The rotor of a servo motor is balanced by adding small masses at both ends of its core, and something there has to hold them. The same piece should keep the magnets from creeping out endwise. 40,000 a year.

Measured from the core's end face: the shaft is 18.00 mm, with a groove 3 mm wide whose floor is 8.0 mm from the axis. At the rear, a 20 mm collar on the shaft stops the piece at 1.0 mm. At the front, a bearing begins at 1.8 mm; at the rear, outside the collar, a fixed steel sleeve does too. Five pegs stand 0.2 mm out of the core on a 25 mm circle, evenly spaced, one opposite the groove; each is 2.2 mm long radially and 0.8 mm wide. The magnets lie between radius 15.85 and 18.85 and must not be short-circuited magnetically. The stator's bore is 39 mm. The rotor weighs about 0.5 kg, and its speed reaches 4000 rpm.

Steel across the magnets' ends would carry their flux from pole to pole, so the ring is brass. It is flat, so one blow of a compound die cuts bore, holes and rim from 1 mm strip, and tumbling takes off the burr.

The 1 mm thickness fills the space up to the collar and leaves 0.8 mm to the front bearing. The rim is 37 mm across: it covers most of each magnet's end and stays 1 mm inside the stator's bore.

Ten 3 mm holes on the 25 mm circle anchor the balancing putty, but are too small to hold all of it. Each takes 7 mm³, or 14 mg at 2 g/cm³. Filled flush, the five holes of one side correct 0.6 g mm, while balance grade G2.5 at 4000 rpm already allows 1.5 g mm at each end. So the putty must also be spread over the ring's face, at most 0.4 mm thick, which leaves 0.4 mm to the fixed parts. Over half the face, from radius 11 to 18 mm, this raises the correction to 3 g mm. Every second hole also clears a peg of the core, so the ring lies flat. The bore is 17.95 mm for a press fit on the shaft. A tab 2.95 mm wide enters the groove, which keeps the holes over the pegs and stops the ring from turning when the motor reverses.

CAD program (OpenSCAD, mm):

```openscad
// Balance ring.

$fn = 192;

core_seat_d = 18;
core_grip = 0.05;
// a groove along the seat takes a tab of every sheet and ring
core_key_w = 3;
core_key_depth = 1;
core_key_play = 0.05;
poles = 10;
rib_r = 0.2;
balance_d = 37;
balance_t = 1;
putty_pcd = 25;
putty_d = 3;

module rounded_rectangle(size, r) {
    offset(r = r)
        square([size[0] - 2 * r, size[1] - 2 * r], center = true);
}

// The bore of the rotor's sheets and rings, with its tab on +y.
module keyed_bore() {
    difference() {
        circle(d = core_seat_d - core_grip);
        translate([0, core_seat_d / 2 + 2 * core_key_play])
            rounded_rectangle([core_key_w - core_key_play, 2 * core_key_depth], rib_r);
    }
}

module balance() {
    linear_extrude(height = balance_t)
        difference() {
            circle(d = balance_d);
            keyed_bore();
            for (i = [0 : poles - 1])
                rotate(90 + i * 360 / poles)
                    translate([putty_pcd / 2, 0])
                        circle(d = putty_d);
        }
}

balance();
```
